Six radial plungers are driven by one eccentric; we need the ring between them. Inside it goes a drawn-cup needle bearing, 24 mm outside and 16 mm wide, running on a crank pin set 2.5 mm off the shaft's axis. Outside, flat hardened plunger heads bear on it, 14 mm in diameter with a 0.5 mm chamfer, 60 degrees apart and centred on the bearing's width.

Three of the plungers push with 2.0 kN each at 700 bar. The shaft turns at 3,000 rpm lightly loaded, and at about 1,600 at full load, all in clean hydraulic oil. The heads' faces must stay within 21 mm of the shaft's axis, or the plungers hit their blocks. One per pump, 500 pumps a year.

The outside is a line contact under a flat head. At mid stroke the contact lies 2.5 mm off the plunger's centre, where the flat is 12 mm long. With 2.0 kN on a radius of 18 mm, the Hertz pressure is about 580 MPa. Bearing steel 100Cr6, hardened through and ground, is made for that.

The outside diameter is 36 mm. With the 2.5 mm throw, the heads reach 20.5 mm from the shaft's axis, 0.5 mm inside the limit. The wall is then 6 mm thick, which matters because a drawn cup is thin and takes its roundness from the ring that holds it.

The bore is ground to 23.98 mm, so the bearing is pressed in with 0.02 mm of interference. The width of 16 mm matches the bearing and covers the whole head. All edges have 0.5 mm chamfers, to lead the bearing in and keep sharp corners off the heads.

The model, in OpenSCAD:

```openscad
// Cam race.

$fn = 96;

// needle bearing HK1816
RACE_D = 36;
RACE_W = 16;
NEEDLE_OD = 24;
RACE_BORE = NEEDLE_OD - 0.02; // N6

CHAMFER = 0.5;

module race_profile() {
    ri = RACE_BORE / 2;
    ro = RACE_D / 2;
    polygon([
        [ri + CHAMFER, 0],
        [ro - CHAMFER, 0],
        [ro, CHAMFER],
        [ro, RACE_W - CHAMFER],
        [ro - CHAMFER, RACE_W],
        [ri + CHAMFER, RACE_W],
        [ri, RACE_W - CHAMFER],
        [ri, CHAMFER]
    ]);
}

rotate_extrude()
    race_profile();
```
